Two of these carry the through axle of a 62 kg trolley, one on each rear leg. The leg is a vertical tube of 28 mm; the axle, a 20 mm bar, crosses 42 mm behind the leg's axis, and doesn't turn. A spacer tube of 25 mm outside diameter and 21 mm bore rests against the outer face and keeps the wheel away. The wheel's middle runs 62.5 mm outside the plate's, and the two plates stand 300 mm apart. On steps the load reaches 3 g, which is 910 N for each side. Outdoor use; 300 a year.

The load is upright, so a flat plate on edge is enough, laser-cut from 4 mm 304 and welded to the back of the tube. It is 64 mm high at the weld and tapers toward the axle. There 910 N × 28 mm make 25 N m, only 9 MPa, and the height gives the weld its length. The twist is more: the wheel, 62.5 mm outside the plate, bends the bar with 57 N m, and between free supports 300 mm apart the bar would slope by 0.0054 at each plate. If the plate followed all of that in the 18 mm between tube and hole, its shear would be 77,000 × 4 × 0.0054 / 18 = 92 MPa; 304 yields in shear at about 120, so 4 mm is enough.

The hole is 20.3 mm, so the bar slides through both plates before it is welded, on their inner faces only: a bead on the outer face would hold the spacer off. It bears with 910 / (20 × 4) = 11 MPa. Round the hole about 8 mm of plate remain at the back, with corners of 14 mm radius. The flat outer face is wide enough for the whole ring of the 25 mm spacer. Nothing is bent or machined, and the piece is the same for both sides.

The model, in FreeCAD:

```python
"""Axle lug, drawn lying flat: origin on the axle's axis, x to the rear, y up, z through the plate. The leg's axis is at x = -42."""

import FreeCAD as App
import Part
from FreeCAD import Vector

WHEELBASE = 610
TUBE_D = 28
AXLE_X = 652
AXLE_D = 20
LUG_T = 4


def make_axle_lug():
    reach = AXLE_X - WHEELBASE - TUBE_D / 2
    corners = [(-reach, -32), (18, -16), (18, 16), (-reach, 32)]
    points = [Vector(x, y, 0) for x, y in corners]
    lug = Part.Face(Part.makePolygon(points + points[:1])).extrude(Vector(0, 0, LUG_T))
    rear_edges = [
        e for e in lug.Edges
        if e.CenterOfMass.x > 0 and abs(e.CenterOfMass.z - LUG_T / 2) < 0.001
    ]
    lug = lug.makeFillet(14, rear_edges)
    hole = Part.makeCylinder(AXLE_D / 2 + 0.15, 3 * LUG_T, Vector(0, 0, -LUG_T))
    return lug.cut(hole)


result = make_axle_lug()
Part.show(result)
```
